- Toothed pulley on a stepper motor's shaft. It drives a 30-tooth pulley at half the motor's speed through an HTD 5M belt, 9 mm wide.
- Datum: the motor's mounting face.
- Shaft: 8 mm, ending at 22 mm. A 3 x 3 x 12 key centred at 15 mm stands 1.2 mm proud. A flat, 0.5 mm deep, lies 90 degrees anticlockwise from the key, seen from the shaft's end.
- Belt centre: 16.25 mm from the datum.
- The mounting plate's surface is at 8 mm and the cover's inside at 28.5 mm.
- The large pulley guides the belt only on the side toward the motor.
- Torque: 3 N m peak, reversing; up to 960 rpm.
- Some glue mist gets in.
- Three per machine, 600 a year.

Half speed from 30 teeth means 15 teeth here, with an outside diameter of 22.7 mm. The toothed face is 11.5 mm wide for the 9 mm belt.

It has one flange, 27.7 across and 1.5 thick, on the side away from the motor. The large pulley guards the other side, so the belt can't leave either way and slips on without tilting over two flanges.

The bore is 8.02, with a 1.4 mm deep keyway for a key that stands 1.2 proud. A tooth lies over the keyway, where the wall is thinnest. At 3 N m the key presses on its side with 750 N / (9 x 1.2 mm) = 69 MPa, which 6061-T6 takes.

The M4 set-screw hole goes through the middle of the teeth. A 5 mm screw on the flat ends 8.5 mm from the centre, under the groove bottoms at 9.15, so the belt never touches it.

It is turned and reamed, then broached, tapped and grooved.

The part in CadQuery (millimetres):

```python
"""Motor pulley. Origin on the flange's inner face, 22 from the motor's mounting face; +Z points toward the motor."""

import math
import cadquery as cq

GROOVE_DEPTH, GROOVE_R, GROOVE_FLARE, TIP_R = 2.2, 1.6, 10, 0.5  # HTD 5M groove, for a tooth 2.06 high with R1.49 and roots of R0.43
SMALL_TEETH = 15
SMALL_D = 22.7
LARGE_D = 46.6
PULLEY_W = 17
STAGE_W = 11.5
FLANGE_T = 1.5
FLANGE_RISE = 2.5
BORE_PLAY = 0.02
MOTOR_SHAFT_D = 8
KEY = 3
KEY_WAY = 1.4


def belt_teeth(d, teeth, z):
    """A disc with HTD 5M grooves: a round bottom, flared flanks and rounded tips; a tooth points along +X."""
    width = z[1] - z[0]
    flare = math.radians(GROOVE_FLARE)
    foot = cq.Vector(-GROOVE_R * math.sin(flare), GROOVE_R * math.cos(flare))
    mouth = foot + cq.Vector(GROOVE_DEPTH * math.cos(flare), GROOVE_DEPTH * math.sin(flare))
    groove = (
        cq.Workplane("XY", origin=(0, 0, z[0]))
        .moveTo(foot.x, foot.y)
        .threePointArc((-GROOVE_R, 0), (foot.x, -foot.y))
        .lineTo(mouth.x, -mouth.y)
        .lineTo(mouth.x, mouth.y)
        .close()
        .extrude(width)
        .val()
    )
    grooves = (
        cq.Workplane("XY")
        .polarArray(d / 2 - GROOVE_DEPTH + GROOVE_R, 180 / teeth, 360, teeth)
        .eachpoint(lambda loc: groove.moved(loc))
    )
    return (
        cq.Workplane("XY", origin=(0, 0, z[0]))
        .circle(d / 2)
        .extrude(width)
        .rotate((0, 0, 0), (0, 0, 1), 180 / teeth)  # the disc's seam falls in a groove
        .cut(grooves)
        .edges("|Z")
        .filter(lambda e: math.hypot(e.Center().x, e.Center().y) > d / 2 - 0.01)
        .fillet(TIP_R)
    )


def keyed_bore(bore, screw_z):
    """A pulley's bore, with its keyway toward +X and its set screw from -Y."""
    key_x = round(bore) / 2 + KEY_WAY
    keyway = cq.Workplane("XY").center(key_x / 2, 0).rect(key_x, KEY).extrude(PULLEY_W, both=True)
    screw = cq.Workplane("XZ", origin=(0, 0, screw_z)).circle(4 / 2).extrude(LARGE_D)
    return (
        cq.Workplane("XY")
        .circle(bore / 2)
        .extrude(PULLEY_W, both=True)
        .union(keyway)
        .union(screw)
    )


d = SMALL_D
teeth = SMALL_TEETH
bore = MOTOR_SHAFT_D + BORE_PLAY

flange = cq.Workplane("XY").circle(d / 2 + FLANGE_RISE).extrude(-FLANGE_T)

result = (
    belt_teeth(d, teeth, (0, STAGE_W))
    .union(flange)
    .cut(keyed_bore(bore, STAGE_W / 2))
)
```
